Grippers bolt to this flange at the end of a robot arm; its outer face must follow ISO 9409-1-125-6-M10. Its back sits on a reducer's turning carrier of 132 mm diameter, which has nine M10 threads, 20 mm deep, on a 104 mm circle, in three groups with 30° between screws. Midway between two groups a 10 mm dowel stands 10 mm out of the carrier. The carrier's middle is an open recess, 84 mm across, with the reducer's oil in it; the flange's back must close it, on an O-ring of 89.4 mm outside diameter that lies in the carrier's face. The reducer's fixed case, 156 mm across, begins 8 mm behind the carrier's face. The flange carries 210 kg with its centre 150 mm ahead and passes on a peak torque of 1.6 kN m. A gauge must find its zero angle from outside. The yearly number is 200.

C45 gives the threads enough strength, and a sawn slice is turned with a pilot in each face.

The flange is 160 mm across and 22 mm thick from carrier to tool, so the load stays close to the wrist. A rim reaches 5 mm over the carrier and centres it, 3 mm short of the fixed case. The tool's face has the 80 mm pilot, 8 mm deep, six M10 threads and a 10 mm dowel hole. Behind the pilot 14 mm of steel stay whole and close the reducer's oil in; all holes through the flange lie outside the O-ring.

Both screw circles are close in size, so the carrier's pattern is turned 15° against the tool's. Each counterbore then keeps about 4.5 mm of steel to the nearest thread. At peak torque a carrier screw's share is 1,600 / (0.052 × 9) = 3.4 kN, which friction holds.

The carrier's dowel enters a radial slot 14 mm long, so it sets the angle and leaves centring to the rim. A notch in the edge takes the gauge.

The part in FreeCAD (millimetres):

```python
"""Tool flange. z = 0 is its outer face and z points to the tool; the carrier's face lies at z = -22."""

import math

import FreeCAD as App
import Part
from FreeCAD import Vector

Z = Vector(0, 0, 1)


def circle_of(d, count, start=0):
    return [(d / 2 * math.cos(a), d / 2 * math.sin(a)) for a in (math.radians(start + 360 * k / count) for k in range(count))]


REAM_STOCK = 0.3
SLIP = 0.04
PILOT = 5
LEAD = 1
PITCH = 1.5  # M10
CLEAR = 11
ZERO_NOTCH = (20, 8, 8)

# cycloidal reducer 650 N m, 101:1
CARRIER = 132
BOLT_CIRCLE, GROUP, STEP = 104, 3, 30

DOWEL, DOWEL_LONG, DOWEL_SLOT = 10, 20, 14

FLANGE_D, FLANGE_THICK, FLANGE_PILOT, FLANGE_SCREWS, FLANGE_DOWEL = 160, 22, 80, circle_of(125, 6), circle_of(125, 1, 30)  # ISO 9409-1-125-6-M10
FLANGE_TURN = 15  # the carrier's screws fall between the tool's


def carrier_holes():
    return [p for k in range(GROUP) for p in circle_of(BOLT_CIRCLE, 3, FLANGE_TURN + (k - (GROUP - 1) / 2) * STEP)]


def holes(points, d, deep):
    """Round cutters from z = 0 down."""
    return [Part.makeCylinder(d / 2, deep, Vector(x, y, -deep)) for x, y in points]


def slot(at, angle, long, wide, deep):
    """A round-ended cutter from z = 0 down, its length at that angle from x."""
    r = wide / 2
    c = long / 2 - r
    wire = Part.Wire([
        Part.LineSegment(Vector(-c, -r, 0), Vector(c, -r, 0)).toShape(),
        Part.Arc(Vector(c, -r, 0), Vector(c + r, 0, 0), Vector(c, r, 0)).toShape(),
        Part.LineSegment(Vector(c, r, 0), Vector(-c, r, 0)).toShape(),
        Part.Arc(Vector(-c, r, 0), Vector(-c - r, 0, 0), Vector(-c, -r, 0)).toShape(),
    ])
    room = Part.Face(wire).extrude(Vector(0, 0, deep))
    room.Placement = App.Placement(Vector(at[0], at[1], -deep), App.Rotation(Z, angle))
    return room


# Half section: (radius, height)
TOOL_FLANGE = [
    (0, -FLANGE_THICK),
    (CARRIER / 2, -FLANGE_THICK),
    (CARRIER / 2, LEAD - FLANGE_THICK - PILOT),
    (CARRIER / 2 + LEAD, -FLANGE_THICK - PILOT),
    (CARRIER / 2 + 8 - LEAD, -FLANGE_THICK - PILOT),
    (CARRIER / 2 + 8, LEAD - FLANGE_THICK - PILOT),
    (CARRIER / 2 + 8, -16),
    (FLANGE_D / 2 - LEAD, -16),
    (FLANGE_D / 2, -16 + LEAD),
    (FLANGE_D / 2, -LEAD),
    (FLANGE_D / 2 - LEAD, 0),
    (FLANGE_PILOT / 2 + LEAD, 0),
    (FLANGE_PILOT / 2, -LEAD),
    (FLANGE_PILOT / 2, -8),
    (0, -8),
]
profile = Part.makePolygon([Vector(r, 0, z) for r, z in TOOL_FLANGE + TOOL_FLANGE[:1]])
piece = Part.Face(profile).revolve(Vector(0, 0, 0), Z, 360)

# tool screws; the drill goes deeper
piece = piece.cut(holes(FLANGE_SCREWS, 10, 15))
piece = piece.cut(holes(FLANGE_SCREWS, 10 - PITCH, 15 + 2 * PITCH))

# tool dowel
piece = piece.cut(holes(FLANGE_DOWEL, DOWEL, DOWEL_LONG / 2))
piece = piece.cut(holes(FLANGE_DOWEL, DOWEL - REAM_STOCK, DOWEL_LONG / 2 + 1))

# carrier 6 screw heads and screws
piece = piece.cut(holes(carrier_holes(), 17.5, 11))
piece = piece.cut(holes(carrier_holes(), CLEAR, FLANGE_THICK + 1))

# zero notch
piece = piece.cut(slot((0, FLANGE_D / 2), 90, *ZERO_NOTCH))

# The pilot centres a carrier and its dowel only clocks it, so the dowel has room toward the axis.
dowel_angle = 60 + FLANGE_TURN
dowel_hole = circle_of(BOLT_CIRCLE, 1, dowel_angle)[0]
piece = piece.cut(slot(dowel_hole, dowel_angle, DOWEL_SLOT, DOWEL + SLIP, FLANGE_THICK + 1))

result = piece
Part.show(result)
```
